A 14 kg drone lands on two skids, and this is the front one, under the battery bay. Measure from the bay's rear end, on the centre line of its flat belly.

The belly is 183 mm long. It is 138 mm wide at the rear end, 120 mm at 110 mm forward and 108 mm at the front. The skid is bonded to it. Inside the bay, floor frames carry the 2.7 kg battery; they are centred 14.5, 82 and 149.5 mm forward. Behind the bay the pod's belly drops lower, so nothing may reach back past the rear end.

A 3 mm rubber pad goes underneath, and the ground is 17 mm below the belly. A 3 g touchdown on this skid alone gives 412 N. It lands on grass and wet soil, sometimes with a little forward speed. Yearly need: 25.

Belly and pad leave 14 mm of height, so the skid is a shallow hollow tray, printed in PA12. A solid block would only add weight in the nose.

The floor is 1.4 mm thick. At the top a flat rim reaches 14 mm inwards all round and gives the glue its area. The middle stays open, so the powder falls out.

Two cross ribs, 1.2 mm thick, stand 82 and 151 mm forward, under the middle and front floor frames. There, landing load passes from the ground into the battery's supports instead of bending the belly. The rear frame has no rib; it stands partly on the rim, 8 mm ahead of the skid's rear wall. If the middle rib took all 412 N over its length of about 110 mm, it would see 412 / (1.2 × 110) = 3 MPa.

In plan the tray narrows with the belly, from 134 to 107 mm at the top. Its front face slopes back by 18 mm over the 14 mm height, so it rides over a tuft instead of digging in.

The part in CadQuery (millimetres):

```python
"""Front skid. In the result, x runs forward from the skid's rear face, 1 mm ahead of the bay's rear end, and z up from the ground, 17 mm below the belly.
Until the last line x counts from the wing's leading edge, 62 mm behind the bay's rear end."""

import cadquery as cq

FRONT_SKID = ((63, 62, 226, 53), (63, 67, 244, 53.5))
PAD_T = 3
SKID_WALL = 1.4
LID_OPENING = (144, 148, 86)
BATTERY_SIZE = (140, 78, 140)
STOP_AT = BATTERY_SIZE[0] / 2 + 1
FAR = 500


def footprint(x0, half0, x1, half1, z, wall=0):
    points = [
        (x0 + wall, wall - half0),
        (x1 - wall, wall - half1),
        (x1 - wall, half1 - wall),
        (x0 + wall, half0 - wall),
    ]
    outline = cq.Sketch().polygon(points + points[:1]).vertices().fillet(2.5).reset()
    return outline.moved(cq.Location(cq.Vector(0, 0, z)))


levels = FRONT_SKID
top = 17
rib_x = (LID_OPENING[0], LID_OPENING[0] + STOP_AT - 2)


def between(z):
    return [a + (b - a) * (z - PAD_T) / (top - PAD_T) for a, b in zip(*levels)]


room = (
    cq.Workplane("XY")
    .placeSketch(*[footprint(*between(z), z, 1.6 * SKID_WALL) for z in (PAD_T + SKID_WALL, top - SKID_WALL)])
    .loft(ruled=True)
)
opening = cq.Workplane("XY").placeSketch(footprint(*levels[1], top, 14)).extrude(-2 * SKID_WALL)
ribs = (
    cq.Workplane("XY")
    .pushPoints([(x, 0) for x in rib_x])
    .box(1.2, 2 * FAR, FAR, centered=(True, True, False))
)
room = room.union(opening).cut(ribs)

piece = (
    cq.Workplane("XY")
    .placeSketch(footprint(*levels[0], PAD_T), footprint(*levels[1], top))
    .loft(ruled=True)
    .cut(room)
)

result = piece.translate((-levels[0][0], 0, 0))
```
